A tubular guard arches over a robot's camera. Each of its two legs ends in a foot on the robot's 3 mm aluminium lid.

- Leg: steel tube of 12.7 mm with a 1.6 mm wall, upright, welded to the foot.
- One M8 bolt through the lid, 19.5 mm inboard of the leg's axis, with a 16 mm washer.
- Worst load: 200 N forward on the guard's top, shared by both legs. Per foot, 100 N acts 181 mm above the lid, square to the line from bolt to leg.
- The head of a lid screw reaches to 11.4 mm ahead of that line.
- The lid's edge lies 16 mm outboard of the leg.
- The guard stands in the rain; its feet are bedded on the lid in non-setting sealant.

The tube is steel and is welded on, so the foot is steel too: S355, laser-cut from 5 mm plate and coated together with the bar.

The load tips the foot about its long axis with 100 N × 181 mm = 18.1 N m. Even if the lid gave no support between leg and bolt, the twist in a 21 × 5 mm section would be about 120 MPa in shear, which S355 takes. The bolt holds the foot down with roughly 1.7 kN at half the width.

A wider foot would ease the bolt, but the lid screw's head stands in the way; 21 mm leaves it 0.9 mm. Length is 41 mm. The plate shows 4 mm around the tube for the weld, and the washer keeps 5 mm from the tube.

A 5 mm hole under the tube lets hot air out during welding, since the two feet would otherwise close it. Once the foot is bolted down, the sealant under it keeps rain out of the hole.

The part in CadQuery (millimetres):

```python
"""Roll bar foot. Its origin lies in the middle of its underside, and x points outboard.

BAR_X, FOOT_X and FOOT_BOLT_X are measured from the robot's middle.
"""

import cadquery as cq

CLEARANCE = {3: 3.4, 4: 4.5, 5: 5.5, 6: 6.6, 8: 9}  # ISO 273
BAR_X = 101.5
FOOT_L, FOOT_W, FOOT_T, FOOT_X, FOOT_BOLT_X = 41, 21, 5, 91.5, 82

foot = (
    cq.Workplane("XY")
    .box(FOOT_L, FOOT_W, FOOT_T, centered=(True, True, False))
    .edges("|Z")
    .fillet(3)
)
bolt_hole = (
    cq.Workplane("XY")
    .center(FOOT_BOLT_X - FOOT_X, 0)
    .circle(CLEARANCE[8] / 2)
    .extrude(FOOT_T)
)
# vents the tube for welding
vent = cq.Workplane("XY").center(BAR_X - FOOT_X, 0).circle(2.5).extrude(FOOT_T)

result = foot.cut(bolt_hole).cut(vent)
```
